In the pivots of a robot's levelling and drive links, two taper roller bearings sit back to back in one bore. Something must keep their outer rings apart.

- Bore: 62 mm H7, straight through both seats.
- Bearings: 35 x 62 x 18. The outer rings' backs face each other, 6 mm apart. Each back is flat from 51 to 60 mm diameter.
- The inner rings and rollers turn inside and must touch nothing.
- Load: the drive link's peak pushes the outer rings together with about 12 kN. The bearing cover's four M5 screws also clamp them together, with about 7 kN each.
- The preload is set elsewhere, with a picked shim.
- It is dropped in by hand after the first bearing and lies in grease.
- Need: 1,500 a year.

This is a plain ring in compression, turned from C45 tube.

Its outside is 61.9 mm. That is 0.1 mm under the bore, so it drops in without a press and still lies central. The bore is 54 mm, 3 mm wider than the opening in the outer rings' backs, so nothing that turns can reach it.

With 0.5 mm chamfers, it bears on each back from 55 to 60 mm diameter, which is 450 mm². The 12 kN and the screws' 28 kN give at most 89 MPa there, far below what C45 bears.

It is 6 mm long. A shim sets the preload, so the length needs no grinding, only parallel faces.

CAD program (CadQuery, mm):

```python
"""Link spacer."""

import cadquery as cq

LINK_BEARING_OUTSIDE = 62
SHORT_SPACER = 6

bore = 54
outside = LINK_BEARING_OUTSIDE - 0.1
c = 0.5

result = (
    cq.Workplane("XY")
    .workplane(offset=-SHORT_SPACER / 2)
    .circle(outside / 2)
    .circle(bore / 2)
    .extrude(SHORT_SPACER)
    .faces("|Z")
    .edges()
    .chamfer(c)
)
```
